Below the electronics of a classroom robot sits a battery bay, and this part is its walls and roof. Measure from the middle of its lower edge, x to the rear. It takes six AA cells (14.5 x 50.5 mm at most) in series, loaded from below, on clip-on contacts, the single ones 11 mm wide, whose domes stand 0.9 mm proud. A circuit board lies 18 mm up, with fixing holes at x 3, y ±30 and x 44, y ±18. An upper shell of 99.7 x 69.7 mm closes on top. Lugs on its sides hang 5 mm below the seam: round ones at x -35, -15 and 5, and one 19 mm long at x 30. Two 2.2 mm screws at x -19, y ±31.1 hold it from inside the bay. A micro:bit lies 22.6 mm up, and its buttons at x -26, y ±20 need backing. Two wires run from the contacts up to the circuit board. The battery cover has two 6.4 mm wide hooks in front at y ±23, 5 mm up, and a captive M2 screw at x 44.9, y 0. Children change the cells and will put some in backward. Quantity: 20,000 a year.

Six cells side by side at 14.7 mm pitch take 88 mm, so the base is 100 x 70 mm and 15.8 mm high. It is moulded in ABS with 1.5 mm walls. The core forms the whole bay from below, and a single slide makes the slots in front for the cover's hooks.

Two ribs, 54.6 mm apart, carry the contacts and leave room for their springs. Low stops between the contacts keep them from shifting sideways. Curved cradles hold each cell in line.

A lug stands 1.5 mm proud above each plus contact. A cell's narrow cap passes below it, but the flat end of a reversed cell stops on the lug, 0.6 mm short of the dome.

The cells lie in alternate directions, and a bare roof wouldn't show which way each one goes. A toy's battery compartment must bear marks for that. So the roof has a small outline of each cell, in proportion, 22.6 x 6.5 mm, between the cradles with its cap toward the lug, a + by each lug, a − at the other end of that cell and the cells' voltage, 1.5 V, in each outline. All are sunk 0.3 mm so that they clear the cells, which leaves 0.8 mm of roof above them.

The cover screw will be used often, so it gets a metal insert in a 5.6 mm boss tied to the rear wall. Four posts on the roof carry the board and take thread-forming screws.

CAD program (build123d, mm):

```python
"""Box base. The battery bay, open downward; its roof carries the board."""

from math import radians, tan
from build123d import *

UP = (Align.CENTER, Align.CENTER, Align.MIN)
BOTH = (-1, 1)  # left (-y) and right (+y)
GRID = 10
DRAFT, FINE_DRAFT = 1, 0.6
RIB = 1.2
GAP = 0.2
PILOT = 1.7
CLEAR = 2.5
BOSS_D = 4.4
SCREW_L = 9.5
BOX_L, BOX_W, BOX_R, BOX_WALL = 100, 70, 5, 1.5
SEAM_Z, BAY_Z = 15.8, 14.7
SCALLOP_X, SCALLOP_R, WIDE_SCALLOP_X, WIDE_SCALLOP_L = (-35, -15, 5), 5, 30, 19
NOSE_W = 30
NOSE_OUT = 1.5
NOSE_Z = 10
SLOT_Y, HOOK_SLOT, UPPER_SLOT = 23, (5, 7, 1.8), (11.5, 5, 1.2)  # height of the middle, width, height
CELL_PITCH = 14.7
CELLS = 6
CELL_X = [-39.2 + k * CELL_PITCH for k in range(CELLS)]
CELL_Z, BAY_Y, CELL_RIB_Z = BAY_Z / 2, 27.3, 1
CRADLE_Y, CRADLE_Z, CRADLE_R = 13, 10.4, 7.4
CONTACT_W = 11
CONTACT_STOP = 0.8
GUARD, GUARD_Z = (3, 1.5), 12.8  # the lug over each plus contact, which keeps a reversed cell off it
MARK_DEEP, MARK_LINE = 0.3, 0.6  # the marks are sunk into the roof, so that they clear the cells
MARK_CELL, MARK_CAP = (22, 6.5), (1.2, 2.4)  # a cell at 0.45 of its size; half the cap's length stands out of the outline
SIGN, SIGN_AT = 4, 19  # plus and minus, between cradle and contact
VOLTS_POINT = (-2.9, -1.8)
VOLTS = [  # the strokes of 1, 5 and V
    [(-5, 1), (-4.2, 1.8), (-4.2, -1.8)],
    [(0.3, 1.8), (-1.3, 1.8), (-1.5, 0.2), (-0.2, 0.4), (0.5, -0.6), (-0.1, -1.8), (-1.5, -1.8)],
    [(2.4, 1.8), (3.7, -1.8), (5, 1.8)],
]
COVER_SCREW, INSERT_D, INSERT_L, INSERT_BOSS = (44.9, 0), 3, 4, 5.6
FRONT_SCREW, BOARD_SCREW = (-19, 31.1), (3, 30)
REAR_SCREW = (44, 18)
BATTERY_WIRE_X = (-43, 37)
BATTERY_WIRE_Y = 30.8
BOARD_Z, BOARD_T = 18, 1.6
BOARD_TOP = BOARD_Z + BOARD_T
MICROBIT_X = -26
MICROBIT_Z = 22.6
BUTTON_Y = 20


def lean(height, angle=DRAFT):
    """What a drafted wall gives up over this height."""
    return height * tan(radians(angle))


def post(d, foot, tip, draft=DRAFT):
    """A drafted post along z that is d across at its tip."""
    radii = (d / 2 + lean(abs(tip - foot), draft), d / 2)
    with BuildPart() as part:
        with Locations((0, 0, min(foot, tip))):
            Cone(*(radii if tip > foot else radii[::-1]), abs(tip - foot), align=UP)
    return part.part


def pin(d, start, end):
    with BuildPart() as part:
        with Locations((0, 0, min(start, end))):
            Cylinder(d / 2, abs(end - start), align=UP)
    return part.part


def pilot(mouth, bottom):
    """The drafted hole that a screw forms its thread in."""
    return post(PILOT - lean(abs(mouth - bottom), FINE_DRAFT), mouth, bottom, FINE_DRAFT)


def slab(length, width, foot, tip, radius=0.0, draft=DRAFT):
    """A drafted block along z that is length x width at its foot."""
    with BuildPart() as part:
        with BuildSketch(Plane.XY.offset(foot)):
            RectangleRounded(length, width, radius) if radius else Rectangle(length, width)
        extrude(amount=tip - foot, taper=draft)
    return part.part


def between(places):
    return [(a + b) / 2 for a, b in zip(places, places[1:])]


def pair(at):
    """A place and its mirror image across the robot."""
    return [(at[0], way * at[1]) for way in BOTH]


def scallops(more=0.0):
    """The upper shell's round lugs along both sides of the seam, and the wide one behind them; the base is notched for them."""
    with BuildPart() as lugs:
        with BuildSketch(Plane.XZ.offset(BOX_W / 2), Plane.XZ.offset(-BOX_W / 2)):
            with Locations(*[(x, SEAM_Z) for x in SCALLOP_X]):
                Circle(SCALLOP_R + more)
            with Locations((WIDE_SCALLOP_X, SEAM_Z)):
                SlotOverall(WIDE_SCALLOP_L + 2 * more, 2 * (SCALLOP_R + more))
        extrude(amount=BOX_WALL + 0.2 + 2 * more, both=True)
    return lugs.part


def base_room():
    return slab(BOX_L - 2 * BOX_WALL, BOX_W - 2 * BOX_WALL, 0, BAY_Z, BOX_R - BOX_WALL, FINE_DRAFT)


def contact_stops():
    """A strip along each contact rib, with a seat left free for every contact"""
    with BuildPart() as stops:
        with Locations(*pair((0, BAY_Y))):
            add(slab(BOX_L - BOX_WALL, 2 * CONTACT_STOP, BAY_Z, CELL_RIB_Z, draft=0.5))
        for places, way, width in ((between(CELL_X)[::2], -1, CELL_PITCH), (between(CELL_X)[1::2], 1, CELL_PITCH), ((CELL_X[0], CELL_X[-1]), 1, 0)):
            with Locations(*[(x, way * BAY_Y) for x in places]):
                add(slab(width + CONTACT_W + 2 * GAP, GRID, BAY_Z, 0, draft=-0.5), mode=Mode.SUBTRACT)
    return stops.part


def cell_marks():
    """The marks for one cell, x toward its cap: outline, plus, minus and voltage."""
    (length, width), edges = MARK_CELL, 2 * MARK_LINE
    with BuildPart() as marks:
        with BuildSketch():
            Rectangle(length, width)
            with Locations((length / 2, 0)):
                Rectangle(*MARK_CAP)
            Rectangle(length - edges, width - edges, mode=Mode.SUBTRACT)
            with Locations((-SIGN_AT, 0), (SIGN_AT, 0)):
                Rectangle(SIGN, MARK_LINE)
            with Locations((SIGN_AT, 0)):
                Rectangle(MARK_LINE, SIGN)
            with Locations(VOLTS_POINT):
                Circle(MARK_LINE / 2)
            for stroke in VOLTS:
                for a, b in zip(stroke, stroke[1:]):
                    SlotCenterPoint((Vector(a) + b) / 2, b, MARK_LINE)
        extrude(amount=MARK_DEEP, both=True)
    return marks.part


front = -BOX_L / 2
with BuildPart() as cradles:
    with Locations(*pair((0, CRADLE_Y))):
        add(slab(BOX_L - BOX_WALL, RIB, BAY_Z + 0.5, CRADLE_Z, draft=FINE_DRAFT))
    with Locations(*[Pos(x, 0, CELL_Z) * Rot(X=90) for x in CELL_X]):
        Cylinder(CRADLE_R, BOX_W, mode=Mode.SUBTRACT)
with BuildPart() as base:
    add(slab(BOX_L, BOX_W, 0, SEAM_Z, BOX_R, FINE_DRAFT))
    with Locations((front, 0)):
        add(slab(2 * NOSE_OUT, NOSE_W, 0, NOSE_Z, draft=FINE_DRAFT))
    add(base_room(), mode=Mode.SUBTRACT)
    with Locations(*pair((0, BAY_Y + RIB / 2))):
        add(slab(BOX_L - BOX_WALL, RIB + 2 * lean(BAY_Z - CELL_RIB_Z, 0.5), BAY_Z, CELL_RIB_Z, draft=0.5))  # contact ribs
    add(contact_stops())
    add(cradles.part)
    add(scallops(0.1), mode=Mode.SUBTRACT)
    with Locations((BOX_L / 2 - BOX_WALL - 0.5, 0)):
        add(slab(2 * RIB, INSERT_BOSS - 1, BAY_Z, 0, draft=FINE_DRAFT))  # ties the insert's boss to the wall
    with Locations(COVER_SCREW):
        add(post(INSERT_BOSS, BAY_Z, 0))
        add(pin(INSERT_D, 0, INSERT_L), mode=Mode.SUBTRACT)
        add(post(CLEAR - 0.2, INSERT_L, 2 * INSERT_L), mode=Mode.SUBTRACT)
    with Locations(*[(x, way * BAY_Y) for x, way in zip(CELL_X, BOTH * 3)]):
        add(slab(GUARD[0], 2 * GUARD[1], BAY_Z, GUARD_Z))
    with Locations(*[Plane(origin=(x, 0, BAY_Z), x_dir=(0, way, 0), z_dir=(0, 0, -1)).location for x, way in zip(CELL_X, BOTH * 3)]):
        add(cell_marks(), mode=Mode.SUBTRACT)  # they read from below
    with Locations(*pair((MICROBIT_X, BUTTON_Y))):
        add(post(RIB * 2, SEAM_Z, MICROBIT_Z - GAP))  # under the micro:bit's buttons
    with Locations(*pair(BOARD_SCREW), *pair(REAR_SCREW)):
        add(post(BOSS_D, BAY_Z + 0.5, BOARD_Z))
        add(post(BOSS_D, BAY_Z + 0.5, BOARD_TOP - SCREW_L - 2))
        add(pilot(BOARD_Z, BOARD_TOP - SCREW_L - 1), mode=Mode.SUBTRACT)
    with Locations(*pair(FRONT_SCREW)):
        add(pin(CLEAR, BAY_Z, SEAM_Z), mode=Mode.SUBTRACT)
    with Locations(*[(x, BATTERY_WIRE_Y) for x in BATTERY_WIRE_X]):
        add(pin(CLEAR, BAY_Z, SEAM_Z), mode=Mode.SUBTRACT)
    for z, width, height in (HOOK_SLOT, UPPER_SLOT):
        with Locations(*[(front, way * SLOT_Y, z) for way in BOTH]):
            Box(2 * BOX_WALL + 1, width, height, mode=Mode.SUBTRACT)

result = base.part
```
